Closing a throttle's gear case from below, this lid holds its circuit board and plug connection. Measure from the shaft's axis and the case's rim, heights up. The rim's main corners are (-30.5, 11.6), (-29.8, -31.9), (34, -31.9), (42, -21.4), (55, -17.2), (71, -17.2), (76.2, 5.5), (75.8, 41.9) and (-29.9, 41.9). For location it has a 4.5 mm hole at (-12, 31.7) and a slot at (55, 31.7). A 4 mm gear pin at (26, 11.6) ends at -6.5 and needs support; the gear that turns on it has its underside at -1.5 and must not slide off. The board is 1 mm thick, its underside at -6, with 2.5 mm holes at (-7, -8), (24, -8) and (51, 12). Six 0.63 mm terminals, 4 mm apart in two rows, meet a sealed plug from above at (52.7, -26.5), turned 14 degrees. Motor contacts engage 8 mm before closing. Six 13.5 mm spring clips grip the edge. IP67, -40 to 140 °C, 200,000 yearly.

Six terminals have to pass through a sealed wall, so I mould the lid round them in PBT-GF30, which insulates and holds its shape. The connector's shroud points along the mould's pull and rises 13 mm above the rim, with a latch nose for the plug.

Two dowels, 4.46 mm thick and 11 mm high, enter the case 3 mm before the motor contacts meet, so nothing engages out of line. Hollow posts keep their feet from becoming thick lumps. A boss with a 4.3 mm socket steadies the gear pin, and its top, 0.4 mm below the gear, keeps the gear on.

The floor is 2.5 mm thick. Three 2.4 mm pegs carry the board 1 mm above it and are staked over. Round the rim runs a seal groove, 2.4 mm wide and 2.5 mm deep. A channel in the underside gives the clips something to hook into, with a rib on each side of every clip to keep it in place.

CAD program (FreeCAD, mm):

```python
"""Cover. Moulded round the terminals; the pegs are staked over the board."""

from math import atan2, cos, degrees, hypot, radians, sin, tan
import FreeCAD as App
import Part
from FreeCAD import Vector


def polar(radius, angle):
    return Vector(radius * cos(radians(angle)), radius * sin(radians(angle)), 0)


def location(x, y, z, axis=Vector(0, 0, 1), angle=0):
    return App.Placement(Vector(x, y, z), App.Rotation(axis, angle))


MODULE_1, PINION_TEETH, WHEEL_TEETH = 0.7, 14, 64
MODULE_2, IDLER_TEETH, SECTOR_TEETH = 1, 12, 45
IDLER_ANGLE = 24
IDLER = polar(MODULE_2 * (IDLER_TEETH + SECTOR_TEETH) / 2, IDLER_ANGLE)
MOTOR = IDLER + Vector(MODULE_1 * (PINION_TEETH + WHEEL_TEETH) / 2, 0, 0)
WHEEL_Z = -57
PIN_SOCKET = 4.3
PARTING = MOTOR.y
RIM_Z = -55.5
RIM_PLAN = [(-30.5, PARTING, 30), (-29.8, -31.9, 26), (34, -31.9, 7), (42, -21.4, 7), (55, -17.2, 15), (71, -17.2, 6),
            (76.2, 5.5, 20), (76.4, PARTING, 30), (75.8, 41.9, 22), (-29.9, 41.9, 19)]
SKIRT_H, COVER_H, FLOOR_Z, GROOVE_IN, GROOVE_OUT, GROOVE_H = 7, 9.5, -7, 3.8, 1.4, 2.5
DOWELS = [(-12, 31.7), (55, 31.7)]
DOWEL_HOLE = 4.5
DOWEL_PLAY = 0.04
DOWEL_H = 11
DOWEL_POINT = 2
SHROUD = location(52.7, -26.5, 0, Vector(0, 0, 1), 14)
SHROUD_L, SHROUD_W, SHROUD_H, SHROUD_FOOT = 21.5, 13.6, 13, 10.7
SHROUD_R, SHROUD_WALL, LATCH_Z, LATCH_W = 6, 1.4, 6, 3
MQS_PIN, MQS_PITCH, TERMINAL_R, TERMINAL_POINT, TERMINAL_TOPS = 0.63, 4, 0.6, 0.18, (1.5, -3.6)
LONG_ROW, SHORT_ROW = (-MQS_PITCH / 2, 22.5, -9.7), (MQS_PITCH / 2, 14.5, -8.1)  # pins 1 to 3 and 4 to 6: y, span to the board, underside
COLUMNS = (MQS_PITCH, 0, -MQS_PITCH)
BOARD_Z = -6
BOARD_T = 1
PEGS = [(-7, -8), (24, -8), (51, 12)]
PEG_D = 2.4
CLIP_W = 13.5
CLIP_R = 1.2
CLIP_EDGES = [(1, 30.5), (1, 54.3), (8, 31.5), (8, 70.5), (5, 10.5), (0, 11)]  # rim edge and distance along it


def at_z(z):
    return location(0, 0, z)


def moved(shape, place):
    shape = shape.copy()
    shape.Placement = place * shape.Placement
    return shape


def outline(corners, inset=0, plane=at_z(0)):
    """A closed wire from counterclockwise (x, y, corner radius), moved inward by inset."""
    spots = [Vector(corner[0], corner[1], 0) for corner in corners]
    bends = []
    for k, (_, _, *radius) in enumerate(corners):
        before = (spots[k] - spots[k - 1]).normalize()
        after = (spots[(k + 1) % len(spots)] - spots[k]).normalize()
        bend = before.cross(after).z / (1 + before.dot(after))  # tangent of half the turn
        corner = spots[k] + (Vector(-before.y, before.x, 0) - before * bend) * inset
        r = radius[0] - (inset if bend > 0 else -inset) if any(radius) else 0
        start = corner - before * (r * abs(bend))
        middle = corner + (after - before).normalize() * (r * (hypot(1, bend) - 1))
        end = corner + after * (r * abs(bend))
        bends.append((r, [plane.multVec(point) for point in (start, middle, end)]))
    edges = []
    for k, (r, points) in enumerate(bends):
        if r:
            edges.append(Part.Arc(*points).toShape())
        following = bends[(k + 1) % len(bends)][1]
        edges.append(Part.LineSegment(points[2], following[0]).toShape())
    return Part.Wire(edges)


def prism(wire, direction):
    return Part.Face(wire).extrude(direction)


def rect(x0, y0, x1, y1, radius=0):
    return [(x0, y0, radius), (x1, y0, radius), (x1, y1, radius), (x0, y1, radius)]


def turned(corners, place=App.Placement()):
    """A solid of revolution about z from (radius, z)."""
    points = [Vector(r, 0, z) for r, z in corners]
    face = Part.Face(Part.makePolygon(points + points[:1]))
    return moved(face.revolve(Vector(0, 0, 0), Vector(0, 0, 1), 360), place)


def tapered(corners, z0, z1, angle, inset=0):
    """A prism from z0 that narrows toward z1."""
    narrowing = abs(z1 - z0) * tan(radians(angle))
    root = outline(corners, inset, at_z(z0))
    end = outline(corners, inset + narrowing, at_z(z1))
    return Part.makeLoft([root, end], True, True)


def round_bottom(body, radius):
    bottom = min(body.Faces, key=lambda face: face.CenterOfMass.z)
    return body.makeFillet(radius, bottom.Edges)


def clip_seats():
    """A place on the rim's edge for each clip, two in front, two at the back, right and left: x along the edge, y inward."""
    for k, distance in CLIP_EDGES:
        start, end = (Vector(corner[0], corner[1], 0) for corner in RIM_PLAN[k:k + 2])
        way = (end - start).normalize()
        spot = start + way * distance
        yield location(spot.x, spot.y, 0, Vector(0, 0, 1), degrees(atan2(way.y, way.x)))


def core_pin(d, length, place, angle):
    """A core that is d across at its root on the place's xy plane, and narrows along its z."""
    return turned([(0, 0), (d / 2, 0), (d / 2 - length * tan(radians(angle)), length), (0, length)], place)


def make_terminal(row):
    """The long leg is the connector's pin, the short one is soldered in the board."""
    _, span, z = row
    pin, tail = (top - z for top in TERMINAL_TOPS)
    outer, inner = (span + MQS_PIN) / 2, (span - MQS_PIN) / 2
    bend = TERMINAL_R + MQS_PIN
    profile = [(-outer, pin), (-outer, 0, bend), (outer, 0, bend), (outer, tail),
               (inner, tail), (inner, MQS_PIN, TERMINAL_R), (-inner, MQS_PIN, TERMINAL_R), (-inner, pin)]
    side_plane = location(-MQS_PIN / 2, 0, 0, Vector(1, 1, 1), 120)  # x along y, y along z
    terminal = prism(outline(profile, plane=side_plane), Vector(MQS_PIN, 0, 0))
    tips = [edge for edge in terminal.Edges
            if edge.BoundBox.ZMin > 2 * MQS_PIN and edge.BoundBox.YLength > MQS_PIN / 2]
    return terminal.makeChamfer(TERMINAL_POINT, tips)


def terminals(row):
    (y, span, z), terminal = row, make_terminal(row)
    return [moved(terminal, SHROUD * location(x, y + span / 2, z)) for x in COLUMNS]


staked = True

half, side = SHROUD_L / 2, SHROUD_W / 2

# skirt, pan and the groove between them that the clips hook into
cover = round_bottom(tapered(RIM_PLAN, 0, -SKIRT_H, 1), CLIP_R)
cover = cover.fuse(moved(tapered(rect(-half - 5.8, 2, 2 - half, 4), 0, -COVER_H, 1), SHROUD))  # brace to the shroud
cover = cover.cut(prism(outline(RIM_PLAN, 1.7, at_z(-SKIRT_H)), Vector(0, 0, 3)))
pan = round_bottom(tapered(RIM_PLAN, -3.5, -COVER_H, 1.5, inset=3.3), 1.5)
cover = cover.fuse(pan)

# ribs on each side of a clip
rib = tapered(rect(-0.8, -0.9, 0.8, 1.6), 0, -SKIRT_H - 1, 1)
for seat in clip_seats():
    for way in (1, -1):
        cover = cover.fuse(moved(rib, seat * location(way * (CLIP_W / 2 + 1.1), 0, 0)))

# connector shroud with its bridge, key, guide rib and latch nose
shroud = rect(-half, -side, half, side, SHROUD_R)
key = [(0, -side), (half + 0.7, -side, 0.4), (half + 0.7, 3.6 - side, 0.4), (0, 3.6 - side)]
foot = moved(round_bottom(tapered(shroud, 0, -SHROUD_FOOT, 1), 1.5), SHROUD)
slope = SHROUD * location(half, 0, -6, Vector(0, 1, 0), -55)
foot = foot.cut(moved(Part.makeBox(40, 40, 20, Vector(-20, -20, -20)), slope))
cover = cover.fuse(foot)
guide = rect(2.5 - half, 0.1 - side, 5.5 - half, 2.5 - side, 0.5)
for corners in (key, guide):
    for z in (SHROUD_H, -5.5):
        cover = cover.fuse(moved(tapered(corners, 0, z, 1), SHROUD))
cover = cover.fuse(moved(tapered(shroud, 0, SHROUD_H, 1), SHROUD))
cover = cover.fuse(moved(tapered(rect(-8.5, 0, 8.5, 13.5), 0, -COVER_H, 1), SHROUD))
cover = cover.cut(moved(tapered(rect(-6, side, 7, side + 1.5, 0.5), 0, FLOOR_Z + 0.5, 1.5), SHROUD))
cover = cover.fuse(moved(tapered(rect(-5.7, 0, 5.7, 22.5, 1), -COVER_H + 0.5, -SHROUD_FOOT, 3), SHROUD))  # under the long terminals
nose = [(1 - half, -6), (-half - 0.2, -6), (-half - 0.35, LATCH_Z), (-half - 1.5, LATCH_Z),
        (-half - 1.5, LATCH_Z + 1), (0.5 - half, LATCH_Z + 5), (1 - half, LATCH_Z + 5)]
nose = [Vector(x, -LATCH_W / 2, z) for x, z in nose]
latch = prism(Part.makePolygon(nose + nose[:1]), Vector(0, LATCH_W, 0))
cover = cover.fuse(moved(latch, SHROUD))
cover = cover.cut(moved(tapered(shroud, SHROUD_H, FLOOR_Z + 0.5, 0.7, inset=SHROUD_WALL), SHROUD))

# room, seal groove, the gear pin's boss, the dowels on their cored posts, and the board's posts
cover = cover.cut(tapered(RIM_PLAN, 0, FLOOR_Z, 1.5, inset=5.1))
depth = Vector(0, 0, -GROOVE_H)
groove = prism(outline(RIM_PLAN, GROOVE_OUT), depth).cut(prism(outline(RIM_PLAN, GROOVE_IN), depth))
cover = cover.cut(groove)
top = WHEEL_Z - RIM_Z - 0.4
cover = cover.fuse(turned([(PIN_SOCKET / 2, FLOOR_Z), (4.1, FLOOR_Z), (4, top), (PIN_SOCKET / 2 + 0.4, top),
                           (PIN_SOCKET / 2 + 0.05, top - 0.8)], location(IDLER.x, IDLER.y, 0)))
dowel = (DOWEL_HOLE - DOWEL_PLAY) / 2
for x, y in DOWELS:
    place = location(x, y, 0)
    cover = cover.fuse(moved(tapered(rect(-1, 0, 1, 5.8), FLOOR_Z, -0.2, 1), place))
    cover = cover.fuse(turned([(0, FLOOR_Z), (3.4, FLOOR_Z), (3.25, -0.2), (dowel, -0.2), (dowel, 2),
                               (dowel - 0.08, DOWEL_H - DOWEL_POINT), (0.9, DOWEL_H), (0, DOWEL_H)], place))
    cover = cover.cut(core_pin(2.8, COVER_H - 2, place * location(0, 0, -COVER_H), 1.5))
r, head, seat = PEG_D / 2, PEG_D * 0.8, BOARD_Z + BOARD_T
if staked:
    tip = [(r, seat), (head, seat), (head, seat + 0.7), (0, seat + 0.7)]
else:
    tip = [(r, seat + 0.7 * (head / r) ** 2), (0, seat + 0.7 * (head / r) ** 2)]
for x, y in PEGS:
    cover = cover.fuse(turned([(0, FLOOR_Z), (2.2, FLOOR_Z), (2.1, BOARD_Z), (r, BOARD_Z), *tip], location(x, y, 0)))
for terminal in terminals(LONG_ROW) + terminals(SHORT_ROW):
    cover = cover.cut(terminal)

result = cover.removeSplitter()
Part.show(result)
```
